A spraying drone stands on two side frames, each reaching the ground from two sockets under the body. Taking the ground as zero height, the socket axes start 524 mm up, 320 mm ahead of the middle and 284 mm behind it. Both lie in a plane splayed 10° outward. Within it, going down, the front axis runs 7.5° forward and the rear one 13.5° back. Each socket has a 30.2 mm bore from 24 to 70 mm down its axis, with an M5 cross bolt at 56 mm, lying in that plane. The sockets are separate pieces: they are bolted onto the side frame's ends first, then screwed up under the body. Clamps for 30 mm round tube grip both uprights 260 mm above the ground. A landing may put the full 950 N on one side, on stubble, mud or stones. We build 800 side frames a year.

One bent tube can be both uprights and the skid, with no joint near the mud. I take 30 x 1.5 mm 6061 tube. With 950 N on one side, each upright bends at its socket by 475 N x 78 mm = 37 N m from the splay, or 41 MPa, which leaves room for a hard landing.

The tube is bent over a mandrel in the T4 temper, then aged to T6, drilled and powder coated. The last 46 mm of each end is masked, because a coat of 0.06 to 0.08 mm would take 0.12 to 0.16 mm of the 0.2 mm play in the socket. The bends have 85 mm radius at the uprights and 60 mm, twice the diameter, along the skid.

Between the two feet the tube arches up by 77 mm. The craft then stands on the ends of the skid, and a stone or hump under the middle doesn't rock it. Each end gets one 5.5 mm cross hole, 32 mm from the end, for the socket's bolt.

The part in CadQuery (millimetres):

```python
"""Leg, drawn flat in its splayed plane: x toward the tail, y up the slope. The origin is at the middle, level with the starts of the socket axes, 524 mm above the ground."""

import math
import cadquery as cq

FRONT = -1
REAR = 1
ARM_Z = 555
CLEAR = {3: 3.4, 4: 4.5, 5: 5.5, 6: 6.6, 8: 9}
CORNER_H = 61.8
BEAM_BOTTOM = ARM_Z - CORNER_H / 2
LEG_D, LEG_WALL, LEG_BENDS, LEG_SPLAY = 30, 1.5, (85, 60, 60, 60, 60, 85), 10
LEG_TOP_Y, LEG_RAKE = {FRONT: -320, REAR: 284}, {FRONT: 7.5, REAR: 13.5}
FOOT_Z, ARCH_Z, ARCH_TOP, ARCH_FOOT = 15, 92, 100, 178
SOCKET_HEAD = 24
SOCKET_BOLT = 56
UP = (0, 0, 1)


def socket_point(end, distance):
    """A point on the socket's axis, this far down from its start."""
    rake = math.radians(LEG_RAKE[end])
    return LEG_TOP_Y[end] + end * distance * math.sin(rake), -distance * math.cos(rake)


def leg_points():
    """Corners of the tube's centre line, in the leg's plane."""
    level = lambda z: (z - BEAM_BOTTOM) / math.cos(math.radians(LEG_SPLAY))
    halves = []
    for end in (FRONT, REAR):
        rake = math.radians(LEG_RAKE[end])
        halves.append([socket_point(end, SOCKET_HEAD),
                       (LEG_TOP_Y[end] - end * level(FOOT_Z) * math.tan(rake), level(FOOT_Z)),
                       (end * ARCH_FOOT, level(FOOT_Z)),
                       (end * ARCH_TOP, level(ARCH_Z))])
    return halves[0] + halves[1][::-1]


def leg_path(points):
    """The tube's centre line, with its bends."""
    path = cq.Workplane("XY").moveTo(points[0].x, points[0].y)
    for before, corner, after, radius in zip(points, points[1:], points[2:], LEG_BENDS):
        arriving = (corner - before).normalized()
        leaving = (after - corner).normalized()
        setback = radius * math.tan(arriving.getAngle(leaving) / 2)
        start = corner - arriving * setback
        finish = corner + leaving * setback
        path = path.lineTo(start.x, start.y).tangentArcPoint((finish.x, finish.y), relative=False)
    return path.lineTo(points[-1].x, points[-1].y).wire()


points = [cq.Vector(x, y, 0) for x, y in leg_points()]
leg = (
    cq.Workplane(cq.Plane(origin=points[0], xDir=UP, normal=points[1] - points[0]))
    .circle(LEG_D / 2)
    .circle(LEG_D / 2 - LEG_WALL)
    .sweep(leg_path(points))
)

for end in (FRONT, REAR):
    rake = math.radians(LEG_RAKE[end])
    across = (math.cos(rake), end * math.sin(rake), 0)
    bolt_hole = (
        cq.Workplane(cq.Plane(origin=(*socket_point(end, SOCKET_BOLT), 0), xDir=UP, normal=across))
        .circle(CLEAR[5] / 2)
        .extrude(LEG_D / 2 + 1, both=True)
    )
    leg = leg.cut(bolt_hole)

result = leg
```
